A swinging camera pod has a window with a measuring laser above it and another below. At each laser a cover must close the pod's outline, steady the laser and hold the window in. 240 a year.

Datum: swing axis on the camera's axis; y forward, z towards the laser, x sideways.
- Seat: flat floor at y = 26, x within ±13.1, from z = 22 outward; M2.5 threads at x = ±8.5, z = 29.
- Laser: 6 mm diameter at z = 29, its front end at y = 32; the beam must pass.
- Window frame: front face at y = 39.5, edge at z = 13.35, opening to z = 10. A recess 14.2 mm wide in the pod leads from the seat to the frame. Its floor is at y = 39.3; its corners at the seat are rounded to 3.1 mm, the seat's own to 2.3 mm.
- The pod's front face is at y = 42.
- Gas pressure and the window seal push out with 120 N per cover.
- Nothing may pass 50 mm from the swing axis.

Separate clamps for the window would need screws of their own, so the cover reaches over with a tongue. It is 14 mm wide and 2.5 mm thick, fills the space between frame and pod face, and stops at z = 11, just outside the clear view. It overlaps the frame by 2.35 mm. With 120 N near its tip the root sees about 80 MPa, so I mill the cover from 6061-T6 and round the tongue's root corners as seen from the front. The inner corner behind the tongue, where bending pulls hardest, is sharp as drawn. The load is steady and 80 MPa is a third of the alloy's yield of 240 MPa, so it holds.

The body is 26 mm wide and fills the seat. A 6.1 mm socket, 6 mm deep, holds the laser's front end, and a 4.2 mm hole lets the beam out. Two M2.5 screws sit in deep counterbores on a 4 mm floor, so their heads don't break the outline.

The crown is straight across, two flats joined by a 25 mm radius, so an end mill cuts it from the side. It comes near the pod's round shape and stays within about 49 mm of the swing axis. Anodising protects it.

The part in build123d (millimetres):

```python
"""Laser cover."""

from build123d import *

def mirror_u(half):
    return half + [(-p[0], *p[1:]) for p in half[::-1]]


def grid(us, vs):
    return [(u, v) for u in us for v in vs]


CLEARANCE = {2: 2.4, 2.5: 2.9, 3: 3.4, 4: 4.5, 5: 5.5, 6: 6.6}  # ISO 273, medium
CAP_HEAD = {2: 3.8, 2.5: 4.5, 3: 5.5, 4: 7, 5: 8.5, 6: 10}  # ISO 4762
CENTRE = [(0, 0)]
POD_FACE = 42
TONGUE_Y = 39.5
LASER_Z, LASER_SEAT_Y = 29, 26
LASER_COVER_SIDE = [(LASER_SEAT_Y, 22), (TONGUE_Y, 22), (TONGUE_Y, 10), (POD_FACE, 10), (POD_FACE, 23), (37, 33, 25), (LASER_SEAT_Y, 40.3)]
LASER_COVER_FRONT = mirror_u([(7, 11, 1), (7, 22, 3.2), (13, 22, 2.2), (13, 50, 2.2)])
LASER_SCREWS = grid((-8.5, 8.5), (LASER_Z,))
WAYS = {"x": Vector(1, 0, 0), "y": Vector(0, 1, 0), "z": Vector(0, 0, 1)}


def plane(axis, at):
    """The sketch plane across an axis: (u, v) are (y, z), (x, z) or (x, y)."""
    return {"x": Plane.YZ.offset(at), "y": Plane.XZ.offset(-at), "z": Plane.XY.offset(at)}[axis]


def way(face):
    return WAYS[face[1]] * (1 if face[0] == "+" else -1)


def seats(face, at, points=CENTRE):
    """Places on a face such as "+x", each with its z pointing out of that face."""
    across = plane(face[1], at)
    return [Plane(across.from_local_coords(p), x_dir=across.x_dir, z_dir=way(face)).location for p in points]


def outline(corners):
    with BuildSketch() as sketch:
        Polygon(*[c[:2] for c in corners], align=None)
        for u, v, size in (c for c in corners if len(c) > 2 and c[2]):
            corner = sketch.vertices().sort_by_distance((u, v, 0))[0]
            if size > 0:
                fillet(corner, size)
            else:
                chamfer(corner, -size)
    return sketch.sketch


def pad(axis, start, end, sketch, mode=Mode.ADD):
    """Extrudes a sketch or an outline between two stations on an axis."""
    sketch = outline(sketch) if isinstance(sketch, list) else sketch
    extrude(plane(axis, min(start, end)) * sketch, abs(end - start), dir=WAYS[axis], mode=mode)


def trim(axis, sketch):
    """Keeps what lies inside an outline, seen along an axis."""
    pad(axis, -500, 500, sketch, Mode.INTERSECT)


def hole(places, *steps):
    """A stepped hole at each place, from its (diameter, depth) corners."""
    corners = [(0, steps[0][1]), *steps, (0, steps[-1][1])]
    tool = Solid.revolve(Face(Wire.make_polygon([(d / 2, 0, -depth) for d, depth in corners])), 360, Axis.Z)
    with Locations(*places):
        add(tool, mode=Mode.SUBTRACT)


def drill(places, d, depth):
    hole(places, (d, 0), (d, depth))


def screw_holes(places, d, depth, head_room=0, sunk=False):
    """Clearance holes under the seats of screws, with a counterbore above them or a countersink."""
    clear, head = CLEARANCE[d], CAP_HEAD[d] + 0.6
    if sunk:
        mouth = [(2.24 * d, 0), (clear, (2.24 * d - clear) / 2)]  # ISO 10642
    else:
        mouth = ([(head, -head_room), (head, 0)] if head_room else []) + [(clear, 0)]
    hole(places, *mouth, (clear, depth))


with BuildPart() as cover:
    pad("x", -20, 20, LASER_COVER_SIDE)
    trim("y", LASER_COVER_FRONT)
    drill(seats("-y", LASER_SEAT_Y, [(0, LASER_Z)]), 6.1, 6)
    drill(seats("-y", LASER_SEAT_Y, [(0, LASER_Z)]), 4.2, 20)
    screw_holes(seats("+y", LASER_SEAT_Y + 4, LASER_SCREWS), 2.5, 4, head_room=15)

result = cover.part
```
